This plate carries the left track's inner side. Datum: y forward, z up from the glass, origin under the track's middle. Its face toward the track stands 375 from the centre line.

- Gearbox (-380, 101): four M6 on a 75 circle at 45°, 36 opening.
- Idler tongue 30 x 20 at (380, 101), sliding 25 back, 3 forward; jack M6 (284, 101 ± 14).
- Roller axles M6: z 40.3, y 0, ±120, ±240.
- Spacers M8: (-240, 155), (40, 155), (250, 132).
- Cross members M8: (-130 ± 26, 145), (190 ± 26, 145), (498, 130 ± 26).
- Lift bush 18: (400, 185).
- Rear faces at y -480, M8: panel 346 out, z 96, 200; bar arms 312 out, z 120, 160.
- Stays M8, on z 222, 347 out: y -164, 328.
- Lift frame's stop, 8 wide, 340 out: meets the plate from below at (483, 218).

Belt tension: 630 N along y; each stay: 1.5 kN. Wet, handled. 25 yearly.

Bolts arrive from three directions: through the plate, from behind and from above. One folded sheet gives all three faces without a weld. I laser-cut it from 4 mm 5052, which folds well on a 10 mm inside radius. A 40 mm flange along the top takes the stays, stops the lift frame and stiffens the long edge. A 75 mm ear at the rear reaches inboard far enough for both the panel's bolts and the bar arms'.

The idler's slot is 58 x 20.8: the tongue's 30 mm plus 28 of travel, with 0.4 of play above and below. Its ends stop the slide. The belt's 630 N runs along the sheet, so three windows of 157 x 60 can save weight; 28 mm posts remain between them. The bush's hole is reamed to 18 after cutting, and masked from the coat so that the bush still presses in. Edges that hands meet are broken, and the plate is powder-coated against the wet.

CAD program (CadQuery, mm):

```python
"""Left side plate: the right one, mirrored. X is forward and Y up, the brief's y and z.

In the result Z points inboard, and Z = 0 is the inboard face, 371 from the centre line.
"""

import math
import cadquery as cq

CLEAR = {3: 3.4, 4: 4.5, 5: 5.5, 6: 6.6, 8: 9.0}
AXLE_Y, AXLE_Z = 380, 101
TOOTH_H = 2.5
PULLEY_D = 176.4
ROLLER_D, ROLLER_Y = 50, (-240, -120, 0, 120, 240)
ROLLER_Z = AXLE_Z - PULLEY_D / 2 + TOOTH_H + ROLLER_D / 2
TRACK_SPACERS = ((-240, 155), (40, 155), (250, 132))
TAKE_UP = (-25, 3)  # forward to tension the belt; from 20.4 back its guide clears the rims and it slips off
TONGUE_L = 30
TONGUE_W = 20
LUG_Y = 284
LUG_HOLE = 14
PLATE_WINDOW, PLATE_WINDOW_Z, PLATE_WINDOW_PITCH = (157, 60, 20), 89, 185
HOUSING_BOLT_R = 37.5
SHAFT_HOLE_D = 36
PLATE_T, SIDE_R = 4, 10
SIDE_X = 375
INNER_X = SIDE_X - PLATE_T
SIDE_TOP, SIDE_BOTTOM, SIDE_NOSE, SIDE_FLANGE, SIDE_FLANGE_Y = 222, 25, 535, 40, (-290, 500)
REAR_Y, REAR_EAR, REAR_EAR_Z = -480, 75, (80, 214)
CROSS_MEMBERS = ((-130, 145), (190, 145), (498, 130))
CROSS_TURNS = (0, 0, 90)  # the front end plates stand upright, so that their screws lie clear of the belts
CROSS_HOLE = 26
PANEL_BOLT_X, PANEL_BOLT_Z = 346, (96, 200)
ARM_X = 312
ARM_BOLT_Z = (120, 160)
MAST_Y = 100
STAY_RUN = 355
STAY_ANGLE = 40
STAY_X = 347
STAY_DY = STAY_RUN * math.sin(math.radians(STAY_ANGLE))
REAR_STAY_Y = MAST_Y - 36
FRONT_STAY_Y = MAST_Y
LIFT_Y = 400
LIFT_Z = 185
BUSH_D = 18


def polar(radius, degrees, about=(0, 0)):
    return about[0] + radius * math.cos(math.radians(degrees)), about[1] + radius * math.sin(math.radians(degrees))


def square_pattern(radius, about=(0, 0)):
    """Four holes on a circle, at the corners of an upright square."""
    return [polar(radius, 45 + 90 * k, about) for k in range(4)]


def bend_section(plane, thickness, radius, leg):
    """A right-angle bend and its leg. The sheet arrives along X between Y = 0 and its thickness, and turns to -Y."""
    outer, centre = radius + thickness, (0, -radius)
    return (
        cq.Workplane(plane)
        .moveTo(0, thickness)
        .threePointArc(polar(outer, 45, centre), (outer, -radius))
        .lineTo(outer, thickness - leg)
        .lineTo(radius, thickness - leg)
        .lineTo(radius, -radius)
        .threePointArc(polar(radius, 45, centre), (0, 0))
        .close()
    )


CROSS_BOLTS = [polar(s * CROSS_HOLE, turn, member) for member, turn in zip(CROSS_MEMBERS, CROSS_TURNS) for s in (1, -1)]
LUG_BOLTS = [(LUG_Y, AXLE_Z + s * LUG_HOLE) for s in (1, -1)]
HOUSING_BOLTS = square_pattern(HOUSING_BOLT_R, (-AXLE_Y, AXLE_Z))


def cut_track_plate_holes(plate):
    """What the inner and the outer plate of a track have in common."""
    length, height, corner = PLATE_WINDOW
    take_up_slot = (
        cq.Workplane("XY", origin=(AXLE_Y + sum(TAKE_UP) / 2, AXLE_Z, 0))
        .box(TONGUE_L + TAKE_UP[1] - TAKE_UP[0], TONGUE_W + 0.8, PLATE_T, centered=(True, True, False))
        .edges("|Z").fillet(2)
    )
    windows = (
        cq.Workplane("XY", origin=(0, PLATE_WINDOW_Z, 0))
        .rarray(PLATE_WINDOW_PITCH, 1, 3, 1)
        .box(length, height, PLATE_T, centered=(True, True, False))
        .edges("|Z").fillet(corner)
    )
    return (
        plate
        .pushPoints([(-AXLE_Y, AXLE_Z)]).circle(SHAFT_HOLE_D / 2).cutBlind(PLATE_T)
        .pushPoints([*HOUSING_BOLTS, *LUG_BOLTS, *((y, ROLLER_Z) for y in ROLLER_Y)])
        .circle(CLEAR[6] / 2).cutBlind(PLATE_T)
        .pushPoints(TRACK_SPACERS).circle(CLEAR[8] / 2).cutBlind(PLATE_T)
        .cut(take_up_slot)
        .cut(windows)
    )


def make_right_side_plate():
    rear, top = REAR_Y + SIDE_R + PLATE_T, SIDE_TOP - SIDE_R - PLATE_T
    (low, high), (back, front) = REAR_EAR_Z, SIDE_FLANGE_Y
    plate = (
        cq.Workplane("XY")
        .polyline([(rear, low), (-420, SIDE_BOTTOM), (440, SIDE_BOTTOM), (SIDE_NOSE, 100), (SIDE_NOSE, 175), (front, top),
                   (back, top), (-370, 180), (-432, 180), (-452, high), (rear, high)])
        .close()
        .extrude(PLATE_T)
    )
    plate = (
        cut_track_plate_holes(plate)
        .pushPoints(CROSS_BOLTS).circle(CLEAR[8] / 2).cutBlind(PLATE_T)
        .pushPoints([(LIFT_Y, LIFT_Z)]).circle(BUSH_D / 2).cutBlind(PLATE_T)
    )

    flange_plane = cq.Plane(origin=(back, top, 0), xDir=(0, 1, 0), normal=(1, 0, 0))
    flange = bend_section(flange_plane, PLATE_T, SIDE_R, SIDE_FLANGE).extrude(front - back)
    ear_plane = cq.Plane(origin=(rear, low, 0), xDir=(-1, 0, 0), normal=(0, 1, 0))
    ear = bend_section(ear_plane, PLATE_T, SIDE_R, REAR_EAR).extrude(high - low)

    stay_holes = (
        cq.Workplane("XZ", origin=(0, SIDE_TOP, 0))
        .pushPoints([(y, STAY_X - INNER_X) for y in (REAR_STAY_Y - STAY_DY, FRONT_STAY_Y + STAY_DY)])
        .circle(CLEAR[8] / 2)
        .extrude(PLATE_T)
    )
    ear_holes = (
        cq.Workplane("YZ", origin=(REAR_Y, 0, 0))
        .pushPoints([(z, x - INNER_X) for x, heights in ((PANEL_BOLT_X, PANEL_BOLT_Z), (ARM_X, ARM_BOLT_Z)) for z in heights])
        .circle(CLEAR[8] / 2)
        .extrude(PLATE_T)
    )
    return plate.union(flange).union(ear).cut(stay_holes).cut(ear_holes)


result = make_right_side_plate().mirror("XY")
```
